Lowest part of a 122 g quadcopter, carrying the video transmitter between the landing legs.
- Datum: craft centre, mm.
- Four 4 mm legs with M2 threads stand on it at (0, ±29) and (±35.6, 0).
- The transmitter, 33.5 mm square and 16 g, lies on it turned 45 degrees. Its M2 threads are at (±18.03, 0) and (0, ±18.03).
- The transmitter gives off 8 W, so its underside should stay largely open to the air.
- In a hard landing the craft decelerates at about 160 m/s², so the transmitter presses down with 2.6 N.
- Propeller wash passes down on all four diagonals and should not be blocked.
- Mass counts. Yearly need: 200.

All eight screws lie on two crossing lines, so the plate is a cross. It leaves the diagonals free for the wash and most of the transmitter's underside bare. A small square window opens the centre as well.

The load is slight. If two of the shorter arms took all 2.6 N, each would see 1.3 N on an 11 mm lever, or 14 N mm. Beside the screw hole 2.7 mm of width is left in 2 mm of thickness, which gives 8 MPa. Phenolic laminate carries that easily at half the weight of aluminium.

The fore-and-aft arms are longer, and are 6 mm wide at the transmitter's screws. All arms narrow to 3.9 mm at the rounded tips. Radii of 9 mm fill the inner corners of the cross. Everything is a through cut, so it is routed from one side.

The model, in CadQuery:

```python
"""Skid."""

import math
import cadquery as cq

MOTOR_XY = 29  # rotor axes from both centre lines
PLATE_T = 2
POST_X = 35.6  # front and rear legs; the side ones stand between the motors
M2_CLEAR = 2.2
STACK = 25.5  # standard screw square of flight board and video unit
STACK_TURN = 45
STACK_R = STACK / math.sqrt(2)
POSTS = [(0, -MOTOR_XY), (0, MOTOR_XY), (POST_X, 0)]
LEGS = [*POSTS, (-POST_X, 0)]  # the front leg has no standoff above it, so POSTS leaves it out
STACK_HOLES = [(-STACK_R, 0), (0, -STACK_R), (STACK_R, 0), (0, STACK_R)]
CORNER_R = 1.5
SKID_TIP_W, SKID_ROOT_W = 3.9, 6
SKID_BLEND_R = 9
SKID_WINDOW = 5  # half diagonal of the air window


def outline(corners):
    """A face through corners (x, y, radius)."""
    points = [corner[:2] for corner in corners]
    shape = cq.Sketch().polygon([*points, points[0]])
    for x, y, radius in corners:
        if radius:
            shape = shape.vertices(cq.selectors.NearestToPointSelector((x, y, 0))).fillet(radius).reset()
    return shape


def flipped(corners, sx, sy):
    return [(sx * x, sy * y, radius) for x, y, radius in corners]


def skid_profile():
    tip, root = SKID_TIP_W / 2, SKID_ROOT_W / 2
    quarter = [(POST_X + tip, tip, tip - 0.1), (STACK_R, root, 10), (root, root, SKID_BLEND_R), (tip, MOTOR_XY + tip, tip - 0.1)]
    half = quarter + flipped(quarter, -1, 1)[::-1]
    return outline(half + flipped(half, 1, -1)[::-1])


window = (
    cq.Workplane("XY")
    .rect(SKID_WINDOW * math.sqrt(2), SKID_WINDOW * math.sqrt(2))
    .extrude(PLATE_T)
    .edges("|Z")
    .fillet(CORNER_R)
    .rotate((0, 0, 0), (0, 0, 1), STACK_TURN)
)

skid = (
    cq.Workplane("XY")
    .placeSketch(skid_profile())
    .extrude(PLATE_T)
    .cut(window)
    .faces(">Z")
    .workplane(origin=(0, 0, PLATE_T))
    .pushPoints([*LEGS, *STACK_HOLES])
    .hole(M2_CLEAR)
)

result = skid
```
